A nickel-plated steel pliers handle needs a red first coat. A black cover goes over it later and leaves the first 7 mm bare.

Stations run along the shank's centre line from the pivot. The bar is 9 mm deep and 7 mm thick, and the coat starts at 86 mm. From 123.5 mm the bar bends 55° toward its inner side on a 32 mm radius, runs 20 mm straight, bends back 11° on 60 mm, runs 18 mm, bends inward again by 23° on 65 mm, and ends round after 22.5 mm.

On the inner side the bar has a flat from 95 to 119 mm, 3.9 mm from the centre line. On it lies a leaf spring, 6.5 × 0.55 mm, from 118 to 97 mm. It then slants away at 23.5° toward the pivot and flexes with every squeeze. Its two rivet heads, at 106 and 114 mm, are 1.3 mm high. Cover the root and heads.

There's no dipping line. The coat touches wet skin and mustn't peel. 20,000 a year.

With dipping ruled out, I mould the coat over the handle in red TPE of 60 Shore A, soft enough to follow the spring. The wall is 1.1 mm.

A plain coat would reach 5.6 mm from the centre line on the inner side, but the rivet heads stand 5.75 mm out and would break through. So the inner side swells by up to 1.7 mm near the collar and fades to nothing at the first bend.

Where the spring leaves the handle, a tongue of the coat runs down it to station 79, about 0.8 mm thick around the strip. It bends with the blade and spares the coat a sharp edge there.

TPE doesn't bond to the plated handle or the spring by itself. Held only by closing round them, the coat could peel from its edges at the collar and on the tongue. So once the spring is riveted on, the steel is degreased and primed with a bonding agent that suits this TPE, right up to those edges. A mask keeps the agent off the bare steel beyond. Only the handle end goes into the degreaser, so that the pivot keeps its oil.

The long, bent bar has to be centred in the mould. Pins hold it at three places along its length, two on each face, and leave twelve holes of 2.5 mm. The black cover will close them.

The model, in CadQuery:

```python
"""Palm undercoat. The pivot is at the origin; the shank's centre line, along which stations run, starts 3.8 mm from it on +y and slants 5.5 degrees to x."""

import math
import cadquery as cq

DRAFT = 5
SHANK_Y, SHANK_ANGLE = 3.8, 5.5
SHANK_W, SHANK_T, INNER_R, OUTER_R = 9, 7, 2, 3
SIDE = SHANK_W / 2
SHANK_ROW = (27, SIDE, SIDE, SHANK_T, INNER_R, OUTER_R)
COLLAR, FIRST_BEND, BENDS = 86, 123.5, ((32, -55, 20), (60, 11, 18), (65, -23, 22.5))
LEAF_W, LEAF_T, LEAF_CORNER = 6.5, 0.55, 1  # the strip's section
KNEE_AT, KNEE_ANGLE, KNEE_R = 97, 23.5, 4  # where the blade leaves the shank
CROWN_AT = 74  # a second bend, on the bare blade
PIN_AT, PIN_PITCH, ROOT_END = 106, 8, 118  # the spring's first rivet, the step to the second, and its root's end
PIN_HEAD_D, PIN_HEAD_H = 3.7, 1.3  # ISO 8746 grooved drive rivet
PAD_SIDE, PAD_FROM, PAD_TO, PAD_END_R = 3.9, 95, 119, 5  # flat for the root
PAD_STOCK, PAD_T, PAD_EDGE = 1, 6.8, 1  # the square-edged pad that is forged on for it
KNEE_CUT = (KNEE_R + LEAF_T / 2) * math.tan(math.radians(KNEE_ANGLE / 2))
STEM_L = (KNEE_AT - CROWN_AT) / math.cos(math.radians(KNEE_ANGLE)) - KNEE_CUT  # from the knee to the second bend
INNER_WALL = 1.1  # moulded onto steel that is primed for TPE up to the coat's edges
TONGUE_WALL = 0.8
COLLAR_L = 7  # of inner coat that the outer one leaves bare
SWELL = [0.8, 1.7, 1.6, 1.2, 0.7, 0]  # of the palm grip over the spring's root, from the collar to the bend
TONGUE = [(79, 0), (83, 0.2), (87, 2), (92, 2)]  # station, web between spring and collar
PROPS, PROP_D, PROP_Y = (0.3, 0.63, 0.96), 2.5, 2.8  # the moulds' pins, which centre the handle by its four edges: shares of its length


def tan(degrees):
    return math.tan(math.radians(degrees))


def polar(radius, angle):
    return cq.Vector(radius * math.cos(math.radians(angle)), radius * math.sin(math.radians(angle)), 0)


def section(x, inner, outer, thick, inner_r, outer_r):
    """A rounded bar's section at x, from y = -inner to outer, drafted both ways from the parting."""
    h = thick / 2
    lean = h * tan(DRAFT)
    points = [(outer, 0), (outer - lean, h), (lean - inner, h), (-inner, 0), (lean - inner, -h), (outer - lean, -h)]
    bar = cq.Face.makeFromWires(cq.Wire.makePolygon([cq.Vector(x, y, z) for y, z in points], close=True))
    for y, radius in ((lean - inner, inner_r), (outer - lean, outer_r)):
        corners = [v for v in bar.Vertices() if abs(v.Y - y) < 1e-6 and abs(abs(v.Z) - h) < 1e-6]
        bar = bar.fillet2D(radius, corners)
    return bar


def round_end(face, way):
    """Closes a bar at this section, toward +x (way 1) or -x (way -1)."""
    above = cq.Workplane().box(300, 300, 300, centered=(True, True, False)).val()
    upper = face.intersect(above).Faces()[0]
    x = face.Center().x
    return cq.Solid.revolve(upper, 180, cq.Vector(x, 0, 0), cq.Vector(x, way, 0))


def bent_path(start, end, bends):
    """A straight from start to end, then each bend's radius, turn and following straight."""
    path = cq.Workplane().moveTo(*start).lineTo(*end)
    at = cq.Vector(end[0], end[1], 0)
    heading = math.degrees(math.atan2(end[1] - start[1], end[0] - start[0]))
    for radius, turn, straight in bends:
        spoke = heading - math.copysign(90, turn)
        centre = at - polar(radius, spoke)
        middle, bend_end = centre + polar(radius, spoke + turn / 2), centre + polar(radius, spoke + turn)
        heading += turn
        at = bend_end + polar(straight, heading)
        path = path.threePointArc((middle.x, middle.y), (bend_end.x, bend_end.y)).lineTo(at.x, at.y)
    return path.wire().val()


def centre_line(start):
    """From a station on the shank through the handle's bends."""
    return bent_path((start, 0), (FIRST_BEND, 0), BENDS)


def arm(row):
    """A bar that follows the handle's bends from the row's station and ends round."""
    path = centre_line(row[0])
    end = cq.Plane(origin=path.endPoint(), xDir=path.tangentAt(1), normal=(0, 0, 1))
    tip = round_end(section(0, *row[1:]), 1).moved(cq.Location(end))
    return cq.Workplane(obj=section(*row)).sweep(path, transition="transformed").union(cq.Workplane(obj=tip))


def loft(sections):
    return cq.Workplane(obj=cq.Solid.makeLoft([s.outerWire() for s in sections]))


def spring_pad():
    """Squares the inner edges of the palm shank, so that the leaf is seated over its whole width"""
    start, end = (section(x, PAD_SIDE + PAD_STOCK, 0, PAD_T, PAD_EDGE, PAD_EDGE) for x in (PAD_FROM + 1, PAD_TO - 1))
    pad = cq.Solid.extrudeLinear(start, cq.Vector(PAD_TO - PAD_FROM - 2, 0, 0))
    return (
        cq.Workplane(obj=pad)
        .union(cq.Workplane(obj=round_end(start, -1)))
        .union(cq.Workplane(obj=round_end(end, 1)))
    )


def make_shank():
    """The palm half's handle, with the flat for the spring."""
    flat = (
        cq.Workplane()
        .center((PAD_FROM + PAD_TO) / 2, -PAD_SIDE - PAD_END_R)
        .slot2D(PAD_TO - PAD_FROM + 2 * PAD_END_R, 2 * PAD_END_R)
        .extrude(SHANK_T, both=True)
    )
    return arm(SHANK_ROW).union(spring_pad()).cut(flat)


def blade_side(x):
    """How far the blade lies inside the palm shank's centre line at this station."""
    return PAD_SIDE + LEAF_T / 2 + (KNEE_AT - x) * tan(KNEE_ANGLE)


def make_leaf_spring():
    """The spring from its root to the second bend, which is clear of the coat."""
    y = -PAD_SIDE - LEAF_T / 2
    path = bent_path((ROOT_END, y), (KNEE_AT + KNEE_CUT, y), [(KNEE_R + LEAF_T / 2, KNEE_ANGLE, STEM_L)])
    return (
        cq.Workplane("YZ", origin=(ROOT_END, y, 0))
        .rect(LEAF_T, LEAF_W)
        .sweep(path, transition="transformed")
        .faces(">X").edges("|Y").fillet(LEAF_CORNER)
    )


def make_rivet_heads():
    """Balls whose caps are the round heads; the rest of them lies within leaf and shank."""
    radius = ((PIN_HEAD_D / 2) ** 2 + PIN_HEAD_H**2) / (2 * PIN_HEAD_H)
    y = -PAD_SIDE - LEAF_T - PIN_HEAD_H + radius
    return cq.Workplane().pushPoints([(PIN_AT, y), (PIN_AT + PIN_PITCH, y)]).sphere(radius)


def coated():
    """The handle's shape after the inner coat."""
    edge, end = COLLAR + COLLAR_L, FIRST_BEND - 1
    stations = [COLLAR, *(edge + (end - edge) * k / (len(SWELL) - 2) for k in range(len(SWELL) - 1))]
    wall = INNER_WALL
    rows = [
        (x, SIDE + wall + swell, SIDE + wall, SHANK_T + 2 * wall, INNER_R + wall - swell / 2, OUTER_R + wall)
        for x, swell in zip(stations, SWELL)
    ]
    return loft([section(*row) for row in rows]).union(arm(rows[-1]))


def tongue():
    """The inner coat where it runs down the spring."""
    sections, skin = [], LEAF_T / 2 + TONGUE_WALL + 0.1
    for x, web in TONGUE:
        blade = blade_side(x)
        sections.append(section(x, blade + skin, skin + web - blade, LEAF_W + 2 * TONGUE_WALL, TONGUE_WALL, TONGUE_WALL))
    return loft(sections)


def props():
    """Where the moulds' pins stand. They leave holes in the inner coat, which the outer one fills and is keyed by"""
    path = centre_line(COLLAR)
    points = []
    for share in PROPS:
        at, along = path.positionAt(share), path.tangentAt(share)
        points += [(at.x - side * along.y, at.y + side * along.x) for side in (PROP_Y, -PROP_Y)]
    return cq.Workplane().pushPoints(points).circle(PROP_D / 2).extrude(SHANK_T, both=True)


# drawn along the shank, then turned into the joint's frame
layer = (
    coated()
    .union(tongue())
    .cut(make_shank())
    .cut(make_leaf_spring())
    .cut(make_rivet_heads())
    .cut(props())
    .rotate((0, 0, 0), (0, 0, 1), SHANK_ANGLE)
    .translate((0, SHANK_Y, 0))
)

result = cq.Workplane(obj=max(layer.solids().vals(), key=lambda solid: solid.Volume()))
```
